- One of 44 links in each of a robot's two tracks; 44,000 a year.
- Pitch 24 mm. The axles are fixed, so no track may come out short.
- Pins: M4 x 55 socket screws, 3.82 to 4.0 mm in the shank, with two 0.5 mm washers and a 5 mm locknut.
- At mid-width, sprockets 5 mm thick drive on the bare pins: 16 teeth, tip radius 64 mm, pin circle radius 61.5 mm.
- Between the sprockets a 5 mm rail runs on the same pins. The link must stay on it, and find it again from 3 mm off the middle.
- A rubber-like tread is moulded on outside, up to 10.5 mm from the pins' plane.
- Pull up to 164 N. Mud, grit and damp.

At 44,000 a year the link is a moulding, in glass-filled nylon for stiff, hard-wearing eyes.

It is 48 mm wide: with washers and nut that makes 54 mm of the 55 mm screw. A middle knuckle of 23.6 mm turns between two outer ones with 0.25 mm play a side.

Length matters most. The 4.2 mm holes are 23.85 mm apart. Pulled tight on 4.0 mm pins they stand at 24.05 mm, so even a link moulded 0.05 mm short keeps the pitch.

A groove, 6.2 mm wide at its roof, bares the pins for teeth and rail. Two lugs beside it reach 10.5 mm inward and hold the rail 8.4 mm deep. Their mouths flare at 35 degrees to catch it from 3 mm off. A window, 4.6 mm wide, lets dirt out of the groove.

Outside, a raised core with two pockets keys the tread. Lugs and shoe are hollowed from inside to keep the walls thin.

The part in CadQuery (millimetres):

```python
"""Track link."""

import math
import cadquery as cq

PITCH = 24
TEETH = 16
TOOTH_ANGLE = 360 / TEETH
RUN_R = PITCH / 2 / math.tan(math.radians(TOOTH_ANGLE / 2))  # from an axle to the pins of a straight run
LINK_W = 48
SHOE_W, SHOE_L = 39, 15.4
SHOE_IN, SHOE_OUT = 4.2, 1.5  # inner and outer face of a link's body, from its pins
KNUCKLE_R = 4
MID_KNUCKLE_W = 23.6
KNUCKLE_PLAY = 0.25
PIN_D = 4
PIN_HOLE = 4.2
PITCH_SCATTER = 0.05  # of a moulded link
HOLE_PITCH = PITCH - (PIN_HOLE - PIN_D) + PITCH_SCATTER  # of the conditioned nylon. Pulled, the shortest links on full-size pins lie a pitch apart: no track is too tight
GROOVE_W = 6.2  # at its roof. Sprockets and guide run in it, on the pins' plain shanks; it takes sheet up to 5.7 thick
GROOVE_TOP, ROOF_PLAY = 3, 0.25  # its roof is flat over the pins, and arches over the sprocket's tooth
LUG_IN, LUG_X, LUG_L = 10.5, 9, 8.4  # a guide lug on each side of the groove, which keeps the rail 8.4 deep
LUG_POCKET_X, LUG_POCKET, LUG_POCKET_DEPTH = 7.1, (1.4, 5.4), 8
FLARE_FROM, FLARE_ANGLE = 8, 35  # the lugs' faces catch a rail that comes down 3 off the middle
WINDOW_W, WINDOW_Y = 4.6, (-3.5, 9.8)
WEB_X, WEB_L, WEB_TOP = SHOE_W / 2 + 0.2, 6.2, 2.8  # a solid web ties each outer knuckle to the shoe, over all the width that they share
WEB_POCKET = (3.4, 1.3)
CORE_INSET, CORE_TOP = 1.6, 6  # the raised core that the tread is moulded round
KEY_X, KEY_POCKET = 6, (2.4, 7.6)  # in the core, over each lug; the tread keys into it
LINK_RIB, CELL_END = 1.4, 1.2  # the cells end blunt, so that the mould has no knife edge
LINK_DRAFT, GROOVE_DRAFT = 1.5, 3
TREAD_TOP = 10.5
TREAD_DRAFT = 7
TIP_R = 64
SIGNS = (-1, 1)


def outline(points):
    """A polygon through the points, whichever way round they run."""
    area = sum(a[0] * b[1] - b[0] * a[1] for a, b in zip(points, points[1:] + points[:1]))
    return points if area > 0 else points[::-1]


def flared(width, length, height, angle):
    """A rectangle on z = 0, drawn up to height, leaning out."""
    spread = 2 * height * math.tan(math.radians(angle))
    return (
        cq.Workplane("XY")
        .rect(width, length)
        .workplane(offset=height)
        .rect(width + spread, length + spread)
        .loft(ruled=True)
    )


def link_lugs():
    """One block, which the groove parts in two."""
    return cq.Workplane("XY").rect(2 * LUG_X - 2, LUG_L - 2).offset2D(1).extrude(-LUG_IN, taper=LINK_DRAFT)


def link_body():
    """The link's outside: shoe, keyed core for the tread, guide lugs, one knuckle ahead and two behind."""
    inner = MID_KNUCKLE_W / 2 + KNUCKLE_PLAY
    reach = HOLE_PITCH / 2 - SHOE_L / 2 + 1
    shoe = cq.Workplane("XY").rect(SHOE_W, SHOE_L).extrude(SHOE_OUT, taper=LINK_DRAFT)
    shoe_in = cq.Workplane("XY").rect(SHOE_W, SHOE_L).extrude(-SHOE_IN, taper=LINK_DRAFT)
    core = (
        cq.Workplane("XY", origin=(0, 0, SHOE_OUT))
        .rect(SHOE_W - 2 * CORE_INSET, SHOE_L - 2 * CORE_INSET)
        .extrude(CORE_TOP - SHOE_OUT, taper=TREAD_DRAFT)
    )
    keys = (
        cq.Workplane("XY", origin=(0, 0, CORE_TOP))
        .pushPoints([(s * KEY_X, 0) for s in SIGNS])
        .rect(KEY_POCKET[0] - 1.6, KEY_POCKET[1] - 1.6)
        .offset2D(0.8)
        .extrude(SHOE_OUT - CORE_TOP, taper=GROOVE_DRAFT)
    )
    mid_knuckle = (
        cq.Workplane("YZ")
        .center(HOLE_PITCH / 2, 0)
        .moveTo(-reach - CORE_INSET, -KNUCKLE_R)
        .lineTo(0, -KNUCKLE_R)
        .threePointArc((KNUCKLE_R, 0), (0, KNUCKLE_R))
        .lineTo(-reach - CORE_INSET, KNUCKLE_R)
        .close()
        .extrude(MID_KNUCKLE_W / 2, both=True)
    )
    body = shoe.union(shoe_in).union(core).cut(keys).union(link_lugs()).union(mid_knuckle)
    for s in SIGNS:
        side = cq.Workplane("YZ", origin=(s * inner, -HOLE_PITCH / 2, 0))
        knuckle = side.circle(KNUCKLE_R).extrude(s * (LINK_W / 2 - inner))
        web = (
            cq.Workplane("YZ", origin=(s * inner, -HOLE_PITCH / 2, -KNUCKLE_R))
            .rect(WEB_L, KNUCKLE_R + WEB_TOP, centered=False)
            .extrude(s * (WEB_X - inner))
        )
        body = body.union(knuckle).union(web)
    return body.cut(link_groove()).cut(link_window())


def link_groove():
    """Flared between the lugs, and arched over the sprocket's rim."""
    draft, flare, mouth = math.tan(math.radians(GROOVE_DRAFT)), math.tan(math.radians(FLARE_ANGLE)), -LUG_IN - 1
    throat = GROOVE_W / 2 + (KNUCKLE_R + FLARE_FROM) * draft
    wall = [(throat - (mouth + FLARE_FROM) * flare, mouth), (throat, -FLARE_FROM), (GROOVE_W / 2, KNUCKLE_R)]
    arch = cq.Workplane("YZ", origin=(0, 0, -RUN_R)).circle(TIP_R + ROOF_PLAY).extrude(LINK_W, both=True)
    flat = (
        cq.Workplane("YZ", origin=(0, 0, (GROOVE_TOP - RUN_R) / 2))
        .rect(2 * PITCH, RUN_R + GROOVE_TOP)
        .extrude(LINK_W, both=True)
    )
    return (
        cq.Workplane("XZ")
        .polyline(wall + [(-x, z) for x, z in wall[::-1]])
        .close()
        .extrude(PITCH, both=True)
        .intersect(arch.union(flat))
    )


def link_window():
    """The slot through link and tread, by which dirt leaves the groove."""
    window = flared(WINDOW_W, WINDOW_Y[1] - WINDOW_Y[0], TREAD_TOP, GROOVE_DRAFT)
    return window.translate((0, sum(WINDOW_Y) / 2, GROOVE_TOP))


x0, x1, y1 = GROOVE_W / 2 + 1.8, SHOE_W / 2 - 1.7, SHOE_L / 2 - 1.5
cells = [
    [(x0, -y1), (8, -y1), (12.3, -2.1), (12.3, 2.1), (8, y1), (x0, y1)],
    [(12.3 + LINK_RIB, -2), (x1 - CELL_END, -4.1), (x1, -4.1), (x1, 4.1), (x1 - CELL_END, 4.1), (12.3 + LINK_RIB, 2)],
    *[[(11.2, s * y1), (11.2, s * (y1 - CELL_END)), (13.1, s * 3.3), (15.6, s * (y1 - CELL_END)), (15.6, s * y1)] for s in SIGNS],
]
upper_cells = [  # the large cells go on up into the raised core, beside the lugs
    [(LUG_X + 0.3, -3.3), (10.6, -3.3), (12, -2), (12, 2), (10.6, 3.3), (LUG_X + 0.3, 3.3)],
    [(14, -1.8), (16.3, -3.5), (16.3, 3.5), (14, 1.8)],
]
link = link_body()
for s in SIGNS:
    for cell in cells:
        pocket = (
            cq.Workplane("XY", origin=(0, 0, -SHOE_IN))
            .polyline(outline([(s * x, y) for x, y in cell]))
            .close()
            .extrude(SHOE_IN, taper=LINK_DRAFT)
        )
        link = link.cut(pocket.cut(link_lugs()))
    for cell in upper_cells:
        pocket = (
            cq.Workplane("XY")
            .polyline(outline([(s * x, y) for x, y in cell]))
            .close()
            .extrude(CORE_TOP - CORE_INSET, taper=GROOVE_DRAFT)
        )
        link = link.cut(pocket)

lug_pockets = (
    cq.Workplane("XY", origin=(0, 0, -LUG_IN))
    .pushPoints([(s * LUG_POCKET_X, 0) for s in SIGNS])
    .rect(LUG_POCKET[0] - 1, LUG_POCKET[1] - 1)
    .offset2D(0.5)
    .extrude(LUG_POCKET_DEPTH, taper=1)
)
link = link.cut(lug_pockets)

web_pocket = flared(*WEB_POCKET, KNUCKLE_R, LINK_DRAFT)
for s in SIGNS:
    link = link.cut(
        web_pocket.translate((s * (WEB_X + MID_KNUCKLE_W / 2) / 2, -(SHOE_L + WEB_POCKET[1]) / 2, SHOE_OUT))
    )

pin_holes = (
    cq.Workplane("YZ")
    .pushPoints([(s * HOLE_PITCH / 2, 0) for s in SIGNS])
    .circle(PIN_HOLE / 2)
    .extrude(LINK_W, both=True)
)
result = link.cut(pin_holes)
```
